Two 6001 ball bearings (12 x 28 x 8 mm) carry a short belt shaft in a robot arm. Something must keep their inner rings apart, so that a screw in the shaft's end can clamp both rings against a collar.

What it meets:
- shaft Ø12 mm
- inner rings, with end faces up to Ø17 mm
- a spacer between the outer rings, 16 mm long, with a Ø24 mm bore, which does not turn

The screw clamps with up to 4 kN. The shaft turns at up to 1,200 rpm. Need: 2,000 a year.

The clamping force passes through this sleeve, and its length sets the bearings' play. It is therefore 16 mm long, the same as the outer spacer, with both ends square. Both lengths must be held to ±0.01 mm: at the usual ±0.2 mm the sleeve could come out shorter than the spacer, and the screw would then press the balls hard against their races.

The outside is 16 mm: it bears on the inner rings only and stays 4 mm clear of the standing spacer. The bore is 12.2 mm, so the sleeve slides over the shaft, and its ends alone decide how it sits.

Edges are broken by 0.3 mm, which leaves 58 mm² of end face. At 4 kN that is 69 MPa, easy for free-cutting steel. It is turned from bar and blackened, which adds almost nothing to the length.

The part in FreeCAD (millimetres):

```python
"""Bearing sleeve."""

import math
import FreeCAD as App
import Part
from FreeCAD import Vector

UP = Vector(0, 0, 1)
LEAD_IN = 0.5
IDLER_POST_Z = 274
BEARING_BORE = 12
BEARING_W = 8
CARTRIDGE_LIP = 2
CLIP_Z = 308
SLEEVE_D = 16


def turned(profile):
    """Revolves a profile of (diameter, z) about the upright axis."""
    points = [Vector(d / 2, 0, z) for d, z in profile]
    section = Part.Face(Part.makePolygon(points + points[:1]))
    return section.revolve(Vector(0, 0, 0), UP, 360)


def bore_profile(d, z0, z1, c=LEAD_IN):
    """A bore from z0 to z1 with a lead-in at both mouths."""
    c_z = math.copysign(c, z1 - z0)
    return [(d + 2 * c, z0), (d, z0 + c_z), (d, z1 - c_z), (d + 2 * c, z1)]


def rim_profile(d, z0, z1, c=LEAD_IN):
    """An outside diameter from z0 to z1 with both edges broken."""
    c_z = math.copysign(c, z1 - z0)
    return [(d - 2 * c, z0), (d, z0 + c_z), (d, z1 - c_z), (d - 2 * c, z1)]


def lathed(outside, inside):
    return turned(outside + inside[::-1])


BEARING_Z = (IDLER_POST_Z + CARTRIDGE_LIP, CLIP_Z - BEARING_W)
SLEEVE_L = BEARING_Z[1] - BEARING_Z[0] - BEARING_W
SLEEVE_PROFILES = rim_profile(SLEEVE_D, 0, SLEEVE_L, 0.3), bore_profile(BEARING_BORE + 0.2, 0, SLEEVE_L, 0.3)

result = lathed(*SLEEVE_PROFILES)
Part.show(result)
```
